The outer coil of a refrigerator gives its heat to the room's air. This is the request for its finned block.

- Datum: the coil's base, at mid-depth.
- Eight straight copper tubes run through it, at ±20 mm in depth and at heights of 24, 64, 104 and 144 mm. They slide in and are then expanded to 10 mm outside.
- The end plates' inner faces are 200.2 mm apart.
- Heat to shed: about 400 W, into air of 30 °C drawn through by one 120 mm fan.
- Laboratory staff brush the front clean of dust.
- Room: 100 mm deep and 170 mm high, clear of the base.
- 1,500 blocks a year.

I stack 81 aluminium plates, 80 x 160 mm and 0.2 mm thick, at 2.5 mm pitch. Each tube then sits in the middle of a 40 x 40 mm field, so no part of a plate is far from a tube. The block starts 4 mm above the base.

Both faces of all plates give 1.97 m². With an estimated 30 W/m² K, 400 W needs 400 / (1.97 x 30) = 7 K between fin and air, still to be tested. A closer pitch would add area but clog sooner; the gaps of 2.3 mm can be brushed.

Every tube hole has a drawn collar. The collars space the plates and give the expanded tubes a wide seat. On the last plate they are cut off flush, or they would overrun the 200.2 mm between the end plates by 2.3 mm. Soft 1050 aluminium takes that drawing and conducts well. With 121,500 plates a year, a stamping die that pierces and draws all holes is justified. A further 5.9 mm hole runs through the block between the upper tubes.

CAD program (CadQuery, mm):

```python
"""Condenser fins, lying down: x is the depth from its middle, y the height above the coil's base, and the tubes run along z from the first plate."""

import cadquery as cq

COIL_PITCH = 40
COIL_TUBE = 10
FIN = (80, 160)
FIN_T = 0.2
FIN_Z = 4
COIL_HOLE = COIL_TUBE - 0.06  # the tubes are expanded into it
LEVELS = [FIN_Z + COIL_PITCH * (level + 0.5) for level in range(4)]
COND_L = 200
COND_PITCH = 2.5
PROBE_HOLE = 5.94
PROBE_Z = (LEVELS[2] + LEVELS[3]) / 2
SIDES = (-1, 1)
TUBE_HOLES = [(side * COIL_PITCH / 2, z) for z in LEVELS for side in SIDES]


def coil_holes(probe, depth):
    return (
        cq.Workplane("XY")
        .pushPoints(TUBE_HOLES)
        .circle(COIL_HOLE / 2)
        .moveTo(0, PROBE_Z)
        .circle(probe / 2)
        .extrude(depth)
    )


length = COND_L
pitch = COND_PITCH

collars = (
    cq.Workplane("XY")
    .pushPoints(TUBE_HOLES)
    .circle(COIL_HOLE / 2 + FIN_T)
    .extrude(length + FIN_T)
)

result = (
    cq.Workplane("XY")
    .pushPoints([(0, FIN_Z, k * pitch) for k in range(round(length / pitch) + 1)])
    .box(*FIN, FIN_T, centered=(True, False, False))
    .union(collars)
    .cut(coil_holes(PROBE_HOLE, length + FIN_T))
)
```
